Under a robot's elbow, a cover closes the opening through which a small motor and its belt are fitted. In mm from the elbow axis (x forward, z up), the joint face is at z = 76, and the opening runs from x = 67 to 205 and up to 47.5 to each side; four M4 threads are at x = 111, 48.5 to each side, and x = 210.5, 14 to each side. Round each thread at x = 111, an ear of 6.5 mm radius stands into the opening and carries the joint face. The motor and its bracket hang down to z = 60.6 between x = 85 and 177, and the bracket's screw heads to z = 66 at x = 189 and 197, 38.5 out to each side. That is with shims of 2 mm between the bracket's feet and the joint face; shims of 1 to 3 mm tension the belt, and move all this up or down by as much as 1 mm. The cover must keep out hosed water with a liquid gasket and stand knocks; 1,000 are needed a year.

The motor stands 15.4 mm proud of the joint face, or 16.4 mm with the thickest shims, so a flat plate will not do. A shallow dish 22 mm deep with 3.5 mm walls leaves 3.1 mm under the motor, and 2.1 mm with the thickest shims. It covers 157 by 106 mm, enough to take in the opening and all four screws.

At 1,000 a year a gravity die pays, and gives a cleaner skin than sand. A356 fills the thin wall. The sides curve in toward a flat bottom, which lets the casting leave the die and sheds knocks. Only the joint face is milled, for the gasket.

Each screw passes a boss inside the dish, 11 mm across at its free end. The heads are sunk until 5.5 mm of metal is left under them, so short screws will do and nothing stands out below. When the belt needs changing, four screws are soon out, but the gasket still holds the cover and must be cut or prised loose; the faces are then cleaned and a fresh bead laid.

The model, in build123d:

```python
"""J4 motor cover."""

import functools
import math
from build123d import *

DRAFT = 1.5
SHELL, SHELL_STOCK = 3.5, 3
CLEAR = {3: 3.4, 4: 4.5, 5: 5.5, 6: 6.6, 8: 9, 10: 11, 16: 18}
SINK = {3: 6, 4: 8, 5: 10, 6: 11, 8: 14, 10: 18, 16: 26}
DRILL_POINT = 140


def both_sides(points):
    return [*points, *((u, -v, *rest) for u, v, *rest in reversed(points))]


def box(u0, u1, v0, v1, r):
    """An outline is a list of circles (u, v, radius), counter-clockwise, joined by tangents; a negative radius is a hollow."""
    return [(u1 - r, v0 + r, r), (u1 - r, v1 - r, r), (u0 + r, v1 - r, r), (u0 + r, v0 + r, r)]


COVER_BOSS = 11  # inside a cover, round each counterbore
BELLY_Z = 76
BELLY_X = (61, 218)
BELLY_HALF = 53
BELLY_DEPTH = 22
BELLY_SEAT = 5.5
BELLY_SCREWS = both_sides([(111, -48.5), (210.5, -14)])


def spot(side, level, u=0, v=0):
    """The point (u, v) of the plane at that level: (y, z) across X, (x, z) across Y, (x, y) across Z."""
    return Vector({"X": (level, u, v), "Y": (u, level, v), "Z": (u, v, level)}[side[-1]])


def sign(side):
    return -1 if side[0] == "-" else 1


def tangents(circles):
    """For each circle, the angle of the outward normal where the outline arrives and where it leaves."""
    leave = [math.atan2(b[1] - a[1], b[0] - a[0]) - math.acos((a[2] - b[2]) / math.dist(a[:2], b[:2])) for a, b in zip(circles, circles[1:] + circles[:1])]
    return [(a, a + (b - a) % math.tau if c[2] > 0 else a - (a - b) % math.tau) for c, a, b in zip(circles, leave[-1:] + leave[:-1], leave)]


def inset(circles, d, least=3):
    """The outline moved inward; a corner that would vanish keeps the least radius."""
    out = []
    for (u, v, r), (a, b) in zip(circles, tangents(circles)):
        back = max(least - (r - d), 0) if r > 0 else 0
        reach = back / math.cos((b - a) / 2) if back else 0
        out.append((u - reach * math.cos((a + b) / 2), v - reach * math.sin((a + b) / 2), r - d + back))
    return out


def outline(circles, side="+Z", level=0):
    arcs = [[spot(side, level, u + r * math.cos(t), v + r * math.sin(t)) for t in (a, (a + b) / 2, b)] for (u, v, r), (a, b) in zip(circles, tangents(circles))]
    return Wire([e for arc, after in zip(arcs, arcs[1:] + arcs[:1]) for e in (Edge.make_three_point_arc(*arc), Edge.make_line(arc[2], after[0]))])


def lofted(side, sections, ruled=False):
    return Solid.make_loft([outline(circles, side, level) for level, circles in sections], ruled)


def lean(height, angle=DRAFT):
    return abs(height) * math.tan(math.radians(angle))


def crown(circles, side, rim, top, reach, wall=0, toward=None, fullness=2.4):
    """A cover's outside, from its rim up to a flat that lies reach inside it; with wall, the room under it."""
    way = math.copysign(1, top - rim)
    foot, height, sections = rim - way * SHELL_STOCK, abs(top - rim) + SHELL_STOCK - wall, []
    for k in range(8):
        t = k / 8 * math.pi / 2
        rise = math.sin(t) / math.sin(7 / 16 * math.pi)
        fall = 0.12 * rise + 0.88 * ((1 - math.cos(t)) / (1 - math.cos(7 / 16 * math.pi))) ** (fullness / 2)
        shape = [tuple(a + (b - a) * fall for a, b in zip(c, e)) for c, e in zip(circles, toward or circles)]
        sections.append((foot + way * height * rise, inset(shape, wall + (reach - wall * 0.6) * fall, least=8 - wall)))
    return lofted(side, sections)


def turned(profile, side="+Z", centre=(0, 0)):
    """A solid of revolution about an axis along that side; profile: (radius, level)."""
    face = Face(Wire.make_polygon([spot(side, level, centre[0] + r, centre[1]) for r, level in profile]))
    return Solid.revolve(face, 360, Axis(spot(side, 0, *centre), spot(side, 1)))


def boss(d, side, free, root, centre, draft=2):
    """A drafted column, d across at its free end."""
    return turned([(0, free), (d / 2, free), (d / 2 + lean(root - free, draft), root), (0, root)], side, centre)


def block(x0, x1, y0, y1, z0, z1):
    return Solid.make_box(x1 - x0, y1 - y0, z1 - z0, Plane((x0, y0, z0)))


FEATURES = []


def cut(tools, **feature):
    FEATURES.append(feature)
    add(tools, mode=Mode.SUBTRACT)


def face_off(side, level, u0, u1, v0, v1, stock=8, name="face"):
    """All above level, within the rectangle."""
    a, b = spot(side, level, u0, v0), spot(side, level + sign(side) * stock, u1, v1)
    cut([block(*(f(p, q) for p, q in zip(a, b) for f in (min, max)))], kind="face", side=side, level=level, area=(u0, u1, v0, v1), stock=stock, name=name)


def point(d, angle=DRILL_POINT):
    return d / 2 / math.tan(math.radians(angle / 2))


def drill(side, top, bottom, d, points, flat=False, ream=False, angle=DRILL_POINT, name="holes"):
    """Full diameter from top to bottom."""
    tip = bottom - sign(side) * (0 if flat else point(d, angle))
    cut([turned([(0, tip), (d / 2, bottom), (d / 2, top), (0, top)], side, p) for p in points], kind="drill", side=side, top=top, bottom=bottom, d=d, points=points, flat=flat, ream=ream, name=name)


def opposite(side):
    return "+-"[sign(side) > 0] + side[1]


def cover_holes(side, rim, top, seat, points):
    """Drilled from the joint face and counterbored from the crown, which looks to that side."""
    drill(opposite(side), rim, rim + sign(side) * (seat + 1), CLEAR[4], points, name="screw holes")
    drill(side, top, rim + sign(side) * seat, SINK[4], points, flat=True, name="counterbores")


@functools.cache
def belly_cover():
    shape, toward = (box(BELLY_X[0] + rear, BELLY_X[1] - front, -BELLY_HALF, BELLY_HALF, 14) for rear, front in ((0, 0), (14, 16)))
    outside, room = (crown(shape, "+Z", BELLY_Z, BELLY_Z - BELLY_DEPTH, 12, wall, toward) for wall in (0, SHELL))
    return outside, room.cut(*(boss(COVER_BOSS, "+Z", BELLY_Z + SHELL_STOCK + 1, BELLY_Z - BELLY_DEPTH, p) for p in BELLY_SCREWS))


with BuildPart() as shell:
    add(belly_cover()[0])
    add(belly_cover()[1], mode=Mode.SUBTRACT)
    face_off("+Z", BELLY_Z, BELLY_X[0] - 10, BELLY_X[1] + 10, -68, 68, name="joint face")
    cover_holes("-Z", BELLY_Z, BELLY_Z - BELLY_DEPTH, BELLY_SEAT, BELLY_SCREWS)

result = shell.part
```
